This is the fixed core of a drone's outrunner motor: it carries the stator and both shaft bearings. z = 0 is the top of the motor's seat on the arm, in mm.

- **Seat:** 4 thick, with a 20.1 hole on the axis, four 4.5 holes on a 32 circle, and a 9 hole for the phase leads 21 from the axis, midway between two of them. Its flat top is 33.1 wide and runs along the arm from 26 behind the axis to 36 before it, on the side of the phase leads.
- **Bearings:** 8 x 16 x 5, at z = 0 to 5 and 27 to 32. The upper one arrives on the shaft from above, and no fitting force may pass through its balls.
- **Stator:** bore 22, z = 12 to 27. Its windings reach from 8.5 to 30.5 and in to radius 16.5.
- **Rotor:** a steel ring of 56.8 bore comes down to z = 8.

Peak thrust is 56 N and peak torque 1.3 N m. The windings need cooling air. We build 1,600 a year.

Everything that matters here is concentric, so the base is turned from 6061-T6 in two chuckings, and only vents and threads are milled. Aluminium also carries heat out of the stator.

A 20 mm spigot centres it in the seat. The disc is 56 mm across and 6 thick, which leaves 2 mm under the rotor's ring and takes four M4 threads. The stator rests on a 26 mm shoulder at z = 12 and is bonded on a 21.94 mm tower; 1.3 N m over that bond is only about 0.11 MPa.

The lower bearing seat is 15.986 mm, a press fit. The upper is 16.02 mm, so its bearing slips in with the shaft and is set with retaining compound, and no fitting force crosses the balls. Between them the bore narrows to 14 mm, which gives each bearing a shoulder. There are four curved vents, 9 mm wide at radius 21. The two at the seat's sides take in air; the seat covers the two along the arm, and one of those lines up with the hole for the phase leads.

CAD program (build123d, mm):

```python
"""Motor base."""

import math
from build123d import *

LEAD_IN = 0.5
PHASE_X, PHASE_HOLE_D = 21, 9
BASE_D, BASE_T = 56, 6
PILOT_D, PILOT_H = 20, 2
MOTOR_PCD = 32
BASE_VENT_RADIUS, BASE_VENT_W, BASE_VENT_ARC = PHASE_X, PHASE_HOLE_D, 36
TOWER_D, TOWER_FOOT_D, TOWER_TOP, TOWER_BORE = 22, 26, 32, 14
BEARING_D = 16
BEARING_W = 5
BEARING_PRESS = 0.014  # the lower seat, N7
BEARING_SLIP = 0.02  # the upper seat: its bearing comes in on the shaft and is set with retaining compound, so that no pressing force passes its balls
STATOR_Z = 12
BOND = 0.06  # on the diameter of a bonded seat


def polar(radius, angle):
    return radius * math.cos(math.radians(angle)), radius * math.sin(math.radians(angle))


def half_section(*points):
    """The (radius, z) outline of a turned piece."""
    with BuildSketch(Plane.XZ) as outline:
        with BuildLine():
            Polyline(*points, close=True)
        make_face()
    return outline.sketch


def kidneys(radius, width, arc, count):
    with BuildSketch() as slots:
        for k in range(count):
            SlotArc(Edge.make_circle(radius, start_angle=360 / count * k - arc / 2, end_angle=360 / count * k + arc / 2), width)
    return slots.sketch


def motor_holes():
    return [polar(MOTOR_PCD / 2, 45 + 90 * k) for k in range(4)]


lower, upper, c = (BEARING_D - BEARING_PRESS) / 2, (BEARING_D + BEARING_SLIP) / 2, LEAD_IN
with BuildPart() as base:
    revolve(half_section(
        (lower + c, -PILOT_H), (PILOT_D / 2 - c, -PILOT_H), (PILOT_D / 2, c - PILOT_H), (PILOT_D / 2, 0), (BASE_D / 2 - c, 0), (BASE_D / 2, c),
        (BASE_D / 2, BASE_T - c), (BASE_D / 2 - c, BASE_T), (TOWER_FOOT_D / 2, BASE_T), (TOWER_FOOT_D / 2, STATOR_Z), ((TOWER_D - BOND) / 2, STATOR_Z),
        ((TOWER_D - BOND) / 2, TOWER_TOP - c), ((TOWER_D - BOND) / 2 - c, TOWER_TOP), (upper + c, TOWER_TOP), (upper, TOWER_TOP - c), (upper, TOWER_TOP - BEARING_W),
        (TOWER_BORE / 2, TOWER_TOP - BEARING_W), (TOWER_BORE / 2, BEARING_W), (lower, BEARING_W), (lower, c - PILOT_H)))
    extrude(kidneys(BASE_VENT_RADIUS, BASE_VENT_W, BASE_VENT_ARC, 4), BASE_T, dir=(0, 0, 1), mode=Mode.SUBTRACT)
    with Locations(*motor_holes()):
        Hole(4 / 2)

result = base.part
```
